A thin ball bearing in a robot's hip and ankle joints has to be held in its housing by the ring gear that goes in after it. Please design the piece between them.

Take the bearing's exposed face as zero. The bearing is 40 x 52 x 7 mm and sits 1 mm deep in its 52 mm seat; beyond that the housing opens to 55 mm. Its outer ring's face runs from 48.4 to 52 mm across, and only that ring may be touched. The ring gear's end face stands 8.5 mm away. It is 54.4 mm outside, and its tooth roots reach 50 mm. A carrier 44 mm across turns inside.

The outer ring should end up pinched by about 0.02 mm once the gear is screwed home. The room is greased and closed. Eight a year.

This is a plain sleeve in compression, so 6061 will do, turned from tube in two chuckings.

It is 54.9 mm outside, which the 55 mm room guides. The bore is 50.5 mm: just outside the gear's tooth roots, so the sleeve bears on the solid rim, and 3.25 mm clear of the carrier all round.

At the bearing's end the sleeve steps down to 51.8 mm for 1.2 mm, to follow the bearing into its seat. With the 50.5 mm bore carried through, it would meet the ring on a band barely 0.5 mm wide. A lip therefore narrows the bore to 49 mm there, which more than doubles the band and still stays on the outer ring, 2.5 mm clear of the carrier.

The length is 8.52 mm, 0.02 more than the gap. It is faced to the measured gap, since the bearing's width, the housing's depth and the gear's length can each vary by more than that. The gap is the depth from the gear's seat in the housing to the pressed-in bearing, less the gear's own reach past that seat.

The model, in build123d:

```python
"""Pitch spacer. The bearing's exposed face lies at z = -24, and the ring gear's end face at z = -32.5."""

import math
from build123d import *

NIP = 0.02  # the sleeve is faced to the measured gap, and pinches the bearing's outer ring by this much
BEARINGS = {
    "Output bearing": (50, 66, 8),  # crossed rollers
    "Yaw bearing": (50, 80, 13),  # crossed rollers
    "Pitch bearing": (40, 52, 7),  # 6808
    "Fork bearing": (30, 42, 7),  # 6806
    "Input bearing": (10, 19, 5),  # 6800-2RZ C3, whose seals don't rub
    "Tail bearing": (6, 13, 5),  # 686 C3, shielded
    "Pitch tail bearing": (4, 13, 5),  # 624 C3, shielded
}
SMALL_GRIP = (0.004, 0.005)  # interference of k5 on the shaft and of K6 in the housing, which leave the fast bearings their play
LARGE_GRIP = (0.01, 0.02)  # of m5 and of N7
FITS = {kind: (d + grip[0], outside - grip[1], width) for kind, (d, outside, width) in BEARINGS.items() for grip in [SMALL_GRIP if d <= 10 else LARGE_GRIP]}
PITCH_BEARING_TOP = -17
PITCH_CARRIER_FOOT = -24.5
PITCH_CARRIER_T = 8
PITCH_CARRIER_FACE = PITCH_CARRIER_FOOT - PITCH_CARRIER_T
PITCH_ROOM_D = 55
PITCH_LIP_D = 49


def corners(points):
    """An outline of (diameter, z) or (diameter, z, chamfer) as plain (radius, z) points."""
    ring, out = [Vector(p[0] / 2, p[1]) for p in points], []
    for k, here in enumerate(ring):
        size = points[k][2] if len(points[k]) > 2 else 0
        near = (ring[k - 1], ring[(k + 1) % len(ring)])
        out += [here + (other - here).normalized() * size for other in near] if size else [here]
    return [(p.X, p.Y) for p in out]


def section(points):
    """Half section of a round piece about z."""
    return Face(Wire.make_polygon([(r, 0, z) for r, z in corners(points)]))


PITCH_BORE, PITCH_SEAT, PITCH_W = FITS["Pitch bearing"]


def spacer_outline(inside, room_d, bearing, end, bearing_face, nose_bore=None):
    """A sleeve round the output carrier, through which the ring gear clamps the named bearing's outer ring on its shoulder."""
    way = math.copysign(1, end - bearing_face)
    nose, face = bearing_face + way * SPACER_NOSE, bearing_face - way * NIP
    outside, nose_d = room_d - 0.1, BEARINGS[bearing][1] - 0.2
    lip = [(inside, nose + way * SPACER_NOSE), (nose_bore, nose + way * SPACER_NOSE)] if nose_bore else []
    return [(nose_bore or inside, face), (nose_d, face, 0.2), (nose_d, nose), (outside, nose, 0.3), (outside, end, 0.3), (inside, end), *lip]


SPACER_NOSE = 1.2
PITCH_SPACER = spacer_outline(50.5, PITCH_ROOM_D, "Pitch bearing", PITCH_CARRIER_FACE, PITCH_BEARING_TOP - PITCH_W, PITCH_LIP_D)

with BuildPart() as sleeve:
    revolve(section(PITCH_SPACER), Axis.Z)

result = sleeve.part
```
